Two folding propeller blades hang on this part, which sits on a drone's 6 mm motor shaft and turns at up to 5,300 rpm with 1.1 N m. Each blade weighs about 20 g with its centre of mass 125 mm out; its root is 8 mm wide on a 4 mm pivot screw with a 16 mm shoulder, square to the shaft and 36 mm from it, and its heel, 5 mm behind the pivot, must stop it at 3° forward of straight while it folds 55° back. The heel is square on its forward half and rounded about the pivot on its rear half, with a gate mark in its middle. The shaft has a flat 2.5 mm off its axis and a nut in front, a sensor behind looks for two 3 × 2 mm magnets at 21.5 mm radius, rain comes with the air, and 300 are needed a year.

Each blade pulls with 0.020 kg × 0.125 m × (555 rad/s)² = 770 N, so I mill the yoke from 7075 and anodise it. It is a bar 84 mm long, 16 mm wide and 8 mm thick, with a 22 mm hub that leaves depth for an M3 set screw on the shaft's flat.

A slot of 8.3 mm at each end takes the blade root and leaves two cheeks of 3.85 mm. At the pivot hole their section is 2 × 3.85 × 3.98 = 31 mm², so the pull makes 25 MPa, which leaves a wide margin for fatigue. The pivot holes are 4.02 mm, a close fit for the screws' shoulders.

The slot's floor is the stop. It stands 0.2 mm from the heel of a straight blade, which lets the blade lean forward by its 3° under thrust. Round reliefs clear the slot's corners and the gate mark, so the heel's square half can bear on the floor's front edge; its round half turns past the floor when the blade folds. The magnets are glued into two blind pockets in the rear face.

CAD program (build123d, mm):

```python
"""Propeller yoke."""

from build123d import *

BOND = 0.1  # glue line
BUSH = (4, 5.5, 4)
PIVOT_R = 36
BLADE_ROOT = 8
BLADE_HEEL = 5
PARK_R = 21.5
PARK_MAGNET = (3, 2)
YOKE_WIDTH = 16
YOKE_HUB_D = 22
MOTOR_SHAFT = 6


def rod(d, start, end):
    way = Vector(end) - Vector(start)
    return Solid.make_cylinder(d / 2, way.length, Plane(start, z_dir=way))


LOW = (Align.CENTER, Align.CENTER, Align.MIN)
PIVOT_SEAT_D = BUSH[0] + 0.02
YOKE_END, YOKE_SLOT, YOKE_STOP, YOKE_RELIEF = PIVOT_R + 6, BLADE_ROOT + 0.3, PIVOT_R - BLADE_HEEL - 0.2, 1  # the gap at the stop lets a blade cone forward under thrust
YOKE_RELIEFS = (2 * YOKE_STOP + YOKE_RELIEF, YOKE_SLOT - YOKE_RELIEF)


def propeller_yoke_blank():
    with BuildSketch() as outline:
        RectangleRounded(2 * YOKE_END, YOKE_WIDTH, 1)
        Circle(YOKE_HUB_D / 2)
        fillet([v for v in vertices() if abs(v.X) < YOKE_HUB_D], 6)
    return outline.sketch


with BuildPart() as yoke:
    with BuildSketch():
        add(propeller_yoke_blank())
        with GridLocations(2 * (YOKE_STOP + 10), 0, 2, 1):
            Rectangle(20, YOKE_SLOT, mode=Mode.SUBTRACT)
        with GridLocations(*YOKE_RELIEFS, 2, 2):
            Circle(YOKE_RELIEF, mode=Mode.SUBTRACT)
        with GridLocations(2 * YOKE_STOP, 0, 2, 1):  # clears the gate mark on a blade's heel
            Circle(YOKE_RELIEF, mode=Mode.SUBTRACT)
    extrude(amount=BLADE_ROOT / 2, both=True)
    Hole(MOTOR_SHAFT / 2 + 0.01)
    add([rod(PIVOT_SEAT_D, (x, -20, 0), (x, 20, 0)) for x in (-PIVOT_R, PIVOT_R)], mode=Mode.SUBTRACT)
    with Locations([(x, 0, -BLADE_ROOT / 2) for x in (-PARK_R, PARK_R)]):
        Cylinder((PARK_MAGNET[0] + BOND) / 2, PARK_MAGNET[1] + BOND, align=LOW, mode=Mode.SUBTRACT)
    add(rod(3, (0, 0, 0), (0, YOKE_HUB_D, 0)), mode=Mode.SUBTRACT)  # set screw on the shaft's flat

result = yoke.part
```
